A coupling rod makes one segment of an animatronic tail follow another, and needs an arm to pull on at each end. Each arm stands out square from the side of a steel tube: at one end a 60 mm wide post, at the other a 40 mm high beam that runs on along the tail. Measured from the tube's face, the rod's M12 pin is 110 mm out; towards the rod the tube ends 30 mm beyond the pin's line. The rod's design load is a pull or push of 1.8 kN, about 15° off the tail's length, in a plane 21 mm off the arm's face. Eighty arms a year are wanted, one pattern for both ends.

One flat plate serves both ends if its root suits both tubes. It reaches 30 mm from the pin's line on the rod's side, flush with the tube's end, and 70 mm on the other, where the beam offers a longer weld. On the post only 60 mm of that root bears.

There the bending is 1.8 kN × 110 mm = 198 N·m. Across 60 mm of 12 mm plate that is 198,000 / 7,200 = 28 MPa. The thickness is wanted more for the thread and for the twist from the offset rod.

The plate tapers to 36 mm at the tip and ends 18 mm beyond the pin. It is laser-cut from S355, and the M12 hole is drilled and tapped in a jig through the full 12 mm. Welding fixes it to the tube.

The part in CadQuery (millimetres):

```python
"""Front tail horn."""

import cadquery as cq

reach, short, long = 110, 30, 70  # to the pin; root on its short and long side
HORN_TIP = 18
LEVER_T = 12

result = (
    cq.Workplane("XY")
    .polyline([(0, -short), (reach + HORN_TIP, -HORN_TIP), (reach + HORN_TIP, HORN_TIP), (0, long)])
    .close()
    .extrude(LEVER_T)
    .edges("|Z")
    .fillet(4)
    .faces(">Z")
    .workplane(origin=(reach, 0, LEVER_T))
    .hole(12)
)
```
